A small camera watches bait fall from a drone's outlet. It hangs in front of a sheet-metal bracket, and this part carries it and keeps rain and sun off its top. 40 a year. The datum is midway between the bracket's two holes, on its front face.

- Bracket: leans back 20° from upright, so the shroud's roof rises toward the front. Heights here run along its face, and distances ahead square to it. It is 24 mm high, with 3.4 mm holes 28 mm to either side of the datum. Screws come from behind.
- Camera: 105 g. Its upper body is 34 mm wide and lies from 18 to 47 mm ahead. Its flat top lies 10 mm above the datum, with two M3 threads 34 mm ahead and 11 mm to either side.
- The transmitter hangs below, more than 12 mm under the datum. The lens head stands to the left, from 25 mm off the middle outward and from 34 to 60 mm ahead. Both must stay free.
- The camera gives off 3 W, in air of up to 40 °C.
- Constant vibration from the rotors.

The camera needs a roof to hang from and an open underside, so the shroud is a cap that is open below. PA12 powder suits 40 a year, printed open side up.

The roof is 3 mm thick, and its underside lies 10 mm above the datum, where the camera's top meets it. Two M3 screws come down through it. Walls of 2.5 mm reach 12 mm below the datum. They leave 39 mm inside for the 34 mm camera, end above the transmitter and pass 3 mm beside the lens head.

At the bracket the plan is 80 mm wide, to take in screws 56 mm apart, and it narrows to 44 mm round the camera. The wide root also steadies it against vibration. Two bosses, 8 mm thick, give thread-forming screws 11 mm of depth. The roof has no vents. Two slots of 30 x 5 mm would bare 290 mm² of the camera's top to the air, but that would hardly cool it: at 20 W/m²K and 30 K above the air, they would shed 0.17 W of its 3 W. In return they would let rain and sun onto 29% of the top, which the shroud is there to cover. The heat leaves by the camera's sides and the transmitter, through the open underside.

CAD program (build123d, mm):

```python
"""Camera shroud."""

from build123d import *

M3_CLEAR = 3.4
TAPPER_PILOT = 2.3  # for 2.9 thread-forming screws in nylon
SHELL = 2
BOSS_D = 8
BOSS_L = 12
SHROUD_PLAN, SHROUD_Z, SHROUD_SCREWS, CAMERA_BOLTS = ((40, 0), (40, -9), (22, -26), (22, -52)), (-12, 13), 56, (22, -34)
CUT = Mode.SUBTRACT
STANDING = (Align.CENTER, Align.CENTER, Align.MIN)
SIDES = (1, -1)


def facing(at, way):
    """A place whose z axis points that way."""
    return Plane(origin=at, z_dir=way).location


def rod(d, start, end, mode=Mode.ADD):
    way = Vector(end) - Vector(start)
    with Locations(facing(start, way)):
        Cylinder(d / 2, way.length, align=STANDING, mode=mode)


def bore(d, start, end):
    rod(d, start, end, CUT)


def outline(points, mode=Mode.ADD):
    """A polygon through the points, whichever way round they are listed."""
    area = sum(a[0] * b[1] - b[0] * a[1] for a, b in zip(points, (*points[1:], points[0])))
    Polygon(*(points if area > 0 else points[::-1]), align=None, mode=mode)


plan = [*SHROUD_PLAN, *[(-x, y) for x, y in SHROUD_PLAN[::-1]]]
low, top = SHROUD_Z
with BuildPart() as shroud:
    with BuildSketch(Plane.XY.offset(low)) as rim:
        outline(plan)
        fillet(rim.vertices().filter_by(lambda v: v.Y < 0), 3)
    extrude(amount=top - low)
    with BuildSketch(Plane.XY.offset(low)):
        outline(plan)
        offset(amount=-SHELL - 0.5, kind=Kind.INTERSECTION, mode=Mode.REPLACE)
    extrude(amount=top - low - 3, mode=CUT)
    for s in SIDES:
        x = s * SHROUD_SCREWS / 2
        rod(BOSS_D, (x, 0, 0), (x, -BOSS_L - 3, 0))
        bore(TAPPER_PILOT, (x, 0, 0), (x, 1 - BOSS_L, 0))
        bore(M3_CLEAR, (s * CAMERA_BOLTS[0] / 2, CAMERA_BOLTS[1], 0), (s * CAMERA_BOLTS[0] / 2, CAMERA_BOLTS[1], top))

result = shroud.part
```
